This box keeps sand and showers off a rover's steering motor, encoder and circuit board. Origin: steering axis, leg centre height.

- It stands on a plate at z 19, x ±30, y −76 to 31. A raised block there runs in from outside the −x side to x 26.5, from y −26.5 to 31, and up to z 35. Its corner at (26.5, 31) is rounded to 10 mm.
- M3 threads at (±20, 23, 35); screws go down at (±19, −69, 19).
- Motor: 36 mm across at (0, −45), up to z 115.
- Board: 60 × 72, fitted from above, screwed at (±25.5, −5 and −67), underside z 128. Leads pass beside it.
- Two M12 sockets enter from −x at y −12, z 72 and 93.
- A cable saddle hangs on the +y wall by 2.9 mm screws at x 0, z 97.5 and x 0, ±13, z 114.5.
- A lid closes a 70 × 107 mouth at z 147, screwed from both sides at y −22.5, z 139; its bosses end at x ±32.2.

Two a year.

Two boxes a year with posts, ears and curved sides suit sintered PA12: no mould, and everything in one piece. It is painted afterwards. The wall is 2.5 mm.

The sides bulge from 30 mm at the foot to 43 mm and come back to 35 mm at the mouth. At the board's height this leaves about 7 mm on each side for the leads. The board's four posts are arms that grow out of the side walls, so the space below stays free for the motor.

The sockets need flat faces on a curved wall. An 8 mm thick pad, 22 × 44 mm, gives one outside and one for the nuts. The foot is cut away round the raised block, and 3 mm ears take the fixing screws. Two pads reach in to 0.1 mm from the lid's bosses, so the side screws pull on something solid. The end wall by the motor has six raised ribs.

The block's corner at (26.5, 31) is round. A square cut would leave a slot there up to 2.7 mm wide and 16 mm high, and let sand in. So the cut follows that corner 0.3 mm off it, with a radius of 10.3 mm. The wall would run out to a feather edge along this curve, so it ends square at x 21.5, where it is still 1 mm thick.

The part in CadQuery (millimetres):

```python
"""Steering housing B."""

import math
import cadquery as cq

PILOT, PLASTIC_CLEAR = 2.3, 3.4  # for the 2.9 thread-forming screws
BOSS = 8  # round such a screw
DRILL_POINT = 118

LINK_GAP = 54
PIVOT_Z = LINK_GAP / 2
LUG_R = 8
HEAD_H = PIVOT_Z + LUG_R  # top of the plate's raised block, from the leg's centre height
WEB_Z = 13
PLATE_T = 6
PLATE_Z = WEB_Z + PLATE_T
BOX_X = 30
BOX_Y = (-31, 76)
WALL = 2.5
BOX_BELLY = 43
BOX_BELLY_Z = 84
BOX_NECK = 35
BOX_TOP = 147
BOX_R = 7
GLAND_Y = 12
GLAND_Z = (72, 93)
GLAND_X = -45
GLAND_HOLE = 12.4
GLAND_WALL = 8
BOX_RIBS, BOX_RIB_W, BOX_RIB_ROWS = (-14, 0, 14), 5, ((PLATE_Z + 14, BOX_BELLY_Z - 6), (BOX_BELLY_Z, BOX_TOP - 8))
GUIDE_Z = 106
GUIDE_SCREW = 8.5
GUIDE_ROW = 13  # three screws in a row hold its bar, and a fourth draws its foot on to the lead
GUIDE_SCREWS = [(0, -GUIDE_SCREW), *((k * GUIDE_ROW, GUIDE_SCREW) for k in (-1, 0, 1))]
BOARD_Z = 128
CORNER_BOARD_Y = 36
BOARD_POSTS = [(x, CORNER_BOARD_Y + y) for x in (-25.5, 25.5) for y in (-31, 31)]
PLATE_BOSS_X, PLATE_BOSS_R = 26.5, 10  # the raised block's side, and its round corner
BOX_SCREWS = [(-20, -23), (20, -23)]
BAND_SCREWS = [(-19, 69), (19, 69)]
EAR_T, LID_SCREW_Z = 3, BOX_TOP - 8
BOX_MID = sum(BOX_Y) / 2
LID_PAD, LID_PAD_T = BOX_NECK + 3, 5.7  # it reaches in to the lid's boss


def oblong(x0, x1, y0, y1, r, level, height):
    """A block standing on level, with its upright edges rounded."""
    block = cq.Workplane("XY", origin=((x0 + x1) / 2, (y0 + y1) / 2, level)).rect(x1 - x0, y1 - y0).extrude(height)
    return block.edges("|Z").fillet(r) if r else block


def barrel(less):
    """The steering housing's body, or with less the room inside it."""
    foot, belly, neck = BOX_X - less, BOX_BELLY - less, BOX_NECK - less
    return (
        cq.Workplane("XZ", origin=(0, BOX_Y[1] - less, 0))
        .moveTo(-foot, PLATE_Z)
        .lineTo(foot, PLATE_Z)
        .threePointArc((belly, BOX_BELLY_Z), (neck, BOX_TOP))
        .lineTo(-neck, BOX_TOP)
        .threePointArc((-belly, BOX_BELLY_Z), (-foot, PLATE_Z))
        .close()
        .extrude(BOX_Y[1] - BOX_Y[0] - 2 * less)
        .edges("%CIRCLE")
        .fillet(BOX_R - less)
    )


# board posts, screw ears and the band, reaching half way in to the wall
inside = oblong(-BOX_BELLY, BOX_BELLY, BAND_SCREWS[0][1] - 4.5, BOX_Y[1], 0, PLATE_Z, EAR_T)
for x, y in BOARD_POSTS:
    middle = x + math.copysign(12, x)
    inside = inside.union(oblong(middle - 16, middle + 16, y - BOSS / 2, y + BOSS / 2, BOSS / 2 - 0.1, BOARD_Z - 10, 10))
for x, y in BOX_SCREWS:
    inside = inside.union(oblong(min(x - 4.5, 3 * x), max(x + 4.5, 3 * x), BOX_Y[0], y + 4.5, 3, HEAD_H, EAR_T))
inside = inside.intersect(barrel(WALL / 2))

housing = (
    barrel(0)
    .cut(barrel(WALL))
    # ends where the wall's tip is 1 thick
    .cut(oblong(-BOX_BELLY, BOX_X - BOX_R - 1.5, BOX_Y[0] - 1, PLATE_BOSS_X + 0.5, 0, PLATE_Z, HEAD_H - PLATE_Z))
    # follows the block's round corner, to keep sand out
    .cut(oblong(-BOX_BELLY, PLATE_BOSS_X + 0.3, BOX_Y[0] - 0.3, PLATE_BOSS_X + 0.5, PLATE_BOSS_R + 0.3, PLATE_Z, HEAD_H - PLATE_Z))
    .union(inside)
)

# cable gland pad
housing = housing.union(
    cq.Workplane("YZ", origin=(GLAND_X, GLAND_Y, sum(GLAND_Z) / 2))
    .rect(22, 44)
    .extrude(GLAND_WALL)
    .edges("|X")
    .fillet(10)
)

# ribs
for low, high in BOX_RIB_ROWS:
    housing = housing.union(
        cq.Workplane("XZ", origin=(0, BOX_Y[1] + 1.5, 0))
        .pushPoints([(x, (low + high) / 2) for x in BOX_RIBS])
        .slot2D(high - low, BOX_RIB_W, 90)
        .extrude(3)
    )

# guide screws
housing = housing.cut(
    cq.Workplane("XZ", origin=(0, BOX_Y[0] + WALL + 0.5, GUIDE_Z))
    .pushPoints(GUIDE_SCREWS)
    .circle(PLASTIC_CLEAR / 2)
    .extrude(WALL + 1.5)
)

# lid screw pads
for s in (-1, 1):
    pad = cq.Workplane("YZ", origin=(s * LID_PAD, BOX_MID, LID_SCREW_Z)).circle(BOSS / 2).extrude(-s * LID_PAD_T)
    hole = (
        cq.Workplane("YZ", origin=(s * (LID_PAD + 1), BOX_MID, LID_SCREW_Z))
        .circle(PLASTIC_CLEAR / 2)
        .extrude(-s * (LID_PAD_T + 1.5))
    )
    housing = housing.union(pad).cut(hole)

# gland holes
housing = housing.cut(
    cq.Workplane("YZ", origin=(GLAND_X - 1, 0, 0))
    .pushPoints([(GLAND_Y, z) for z in GLAND_Z])
    .circle(GLAND_HOLE / 2)
    .extrude(GLAND_WALL + 1.5)
)

# blind pilot holes in the board posts
tip = PILOT / 2 / math.tan(math.radians(DRILL_POINT / 2))
pilot = (
    cq.Workplane("XZ")
    .polyline([(0, 1), (PILOT / 2, 1), (PILOT / 2, -9), (0, -9 - tip)])
    .close()
    .revolve(360, (0, 0), (0, 1))
)
for x, y in BOARD_POSTS:
    housing = housing.cut(pilot.translate((x, y, BOARD_Z)))

# screw holes in the ears and the band
for screws, level in ((BOX_SCREWS, HEAD_H), (BAND_SCREWS, PLATE_Z)):
    housing = housing.cut(
        cq.Workplane("XY", origin=(0, 0, level - 1))
        .pushPoints(screws)
        .circle(PLASTIC_CLEAR / 2)
        .extrude(EAR_T + 1.5)
    )

# housing B's motor stands on the -y side
result = housing.mirror("XZ")
```
